Stiffen a stone lifter's suction plate lengthwise; 300 a year. The plate is steel, 5 mm thick, 326 x 936 mm. Datum: the middle of its top face, y along it.

An upright 8 mm rib stands on your part's centreline, its foot from y = -164 to 180. The lifter holds the rib at y = ±110. The stone's 5.9 kN spreads over 900 mm of plate. Picked 50 mm off centre, it also tips the rib sideways with 295 Nm. Twice these loads may leave no lasting bend.

To uncouple, the plate slides 24 mm toward +y and rises 9 mm. Above it are the lifter's keel, 50 mm up, and its feet, 32 mm up, which begin 273 mm from the middle. At x = 85, y = 40 a hose elbow sweeps a 36 mm radius as it is screwed in. End plates 4 mm thick close any hollow part. The finished assembly is hot-dip galvanised.

The sideways moment decides this part. A flat bar would twist with the rib; a closed section does not, so I saw a length of 80 x 40 x 4 hollow section in S355.

Lengthwise, 340 mm of overhang makes 379 Nm, only about 35 MPa. The rib's 295 Nm bends the top wall. Shared along the 344 mm foot, each side takes 429 Nmm per mm, and 6 x 429 / 4² is 161 MPa. Doubled, that stays under 355 MPa; a 3 mm wall would reach 570. The stress peaks near the two holding points, so it needs a strain test.

The height of 40 mm clears the keel by 1 mm after the 9 mm rise. The length is 480 mm, 488 with end plates, so 5 mm remains to the feet at the end of the slide. The side at x = 40 clears the elbow's sweep by 9 mm.

Two 20 mm holes, centred 15 mm from the ends, let zinc in and air out. Galvanisers ask for about 20 mm at each end of a section this size; a 10 mm hole has only a quarter of that area. Centred 20 mm from the end, it would also leave 15 mm to the end plate, which traps air or zinc; here 5 mm remains. The holes lie in opposite side walls, so that in a beam dipped aslant one is at the lowest corner and the other at the highest. With both in one wall, one end would keep a pocket. The rib's foot ends at least 35 mm short of them.

CAD program (build123d, mm):

```python
"""Plate beam. Origin at its centre, 20 mm above the plate's top face."""

from build123d import *

SIDES = (-1, 1)
CUT = Mode.SUBTRACT
BEAM_W, BEAM_H, BEAM_L, BEAM_WALL, BEAM_R = 80, 40, 480, 4, 8
BEAM_VENT_D, BEAM_VENT_Y = 20, 225  # the zinc runs in and out here, at diagonally opposite corners


def rod(d, start, end, mode=Mode.ADD):
    """A round boss, or with CUT a bore, between two points."""
    way = Vector(end) - Vector(start)
    with BuildSketch(Plane(start, z_dir=way)) as circle:
        Circle(d / 2)
    extrude(circle.sketch, way.length, mode=mode)


with BuildPart() as part:
    with BuildSketch(Plane.XZ):
        RectangleRounded(BEAM_W, BEAM_H, BEAM_R)
        RectangleRounded(BEAM_W - 2 * BEAM_WALL, BEAM_H - 2 * BEAM_WALL, BEAM_R - BEAM_WALL, mode=CUT)
    extrude(amount=BEAM_L / 2, both=True)
    for s in SIDES:
        rod(BEAM_VENT_D, (0, s * BEAM_VENT_Y, 0), (s * BEAM_W, s * BEAM_VENT_Y, 0), CUT)

result = part.part
```
